- Holds two wire bundles above the round circuit board of a robot's wrist drive, so that their movement doesn't pull on the plugs.
- Datum: the drive's axis; z = 0 on the board's top.
- Two posts with M3 threads stand at x = 13.5, y = ±23.4, and end at z = 8.
- The bundles are 3.1 mm thick and run along x. One must be tied at y = 0, the other at y = -14.5, both at x = 21.5 and under the support. The one at y = 0 comes up through a hole in the board's middle, 8.8 mm wide inside its bush.
- Above is a cover, arched about an axis along x that lies 17.6 mm below the board's top. Its inner radius is 40 mm.
- The wires twist with the joint, up to a full turn each way. The pull is light.
- It must come off quickly to free the board.
- Number a year: 1500.

Two posts and two tie points, all at one height, call for a flat bridge. It is laser cut from 1.5 mm 5052-H32 and needs no bend.

The bridge is 8 mm wide, with round ends about its two Ø3.4 screw holes. Those ends are the tight spot: at y = 27.4 and z = 9.5 they lie 38.5 mm from the cover's axis, 1.5 mm inside the arch. A thicker or wider plate would use up that gap.

Two tongues reach out over the bundles, 2.5 mm wide where the cable tie grips. Each ends in a head 4.5 mm wide, so the tie can't slip off. The bundles hang under the tongues, with 8 - 3.1 = 4.9 mm left to the board.

Two screws free the plate. To take the board off, the tie at y = 0 must also be cut: its bundle runs through the board's 8.8 mm hole, and the plate, 15.5 mm across its tongues, can't follow. The other bundle can stay tied.

CAD program (CadQuery, mm):

```python
"""Small rear plate. z = 0 is its underside, 8 mm above the board's top."""

import math
import cadquery as cq

PLATE_T = 1.5
TONGUE = 8
POST_ANGLES = (60, -60, 120, -120)  # the first two carry the rear plate
CLEARANCE = {2.5: 2.9, 3: 3.4, 4: 4.5, 5: 5.5, 6: 6.6, 8: 9}

post_pcd = 54
lane = 14.5
tie_x = post_pcd / 2 * math.cos(math.radians(POST_ANGLES[0])) + TONGUE


def circle_of(pcd, angles):
    """Places on a bolt circle."""
    return [(pcd / 2 * math.cos(math.radians(a)), pcd / 2 * math.sin(math.radians(a))) for a in angles]


posts = circle_of(post_pcd, POST_ANGLES[:2])
ties = [(tie_x + 2.5, y) for y in (-lane, 0)]

plate = (
    cq.Workplane("XY")
    .moveTo(posts[0][0], 0)
    .slot2D(2 * posts[0][1] + 8, 8, 90)
    .pushPoints(posts)
    .circle(CLEARANCE[3] / 2)
    .extrude(PLATE_T)
)
tongues = (
    cq.Workplane("XY")
    .pushPoints([(x - TONGUE / 2, y) for x, y in ties])
    .rect(TONGUE, 2.5)
    .extrude(PLATE_T)
)
heads = cq.Workplane("XY").pushPoints(ties).slot2D(4.5, 2, 90).extrude(PLATE_T)

result = plate.union(tongues).union(heads)
```
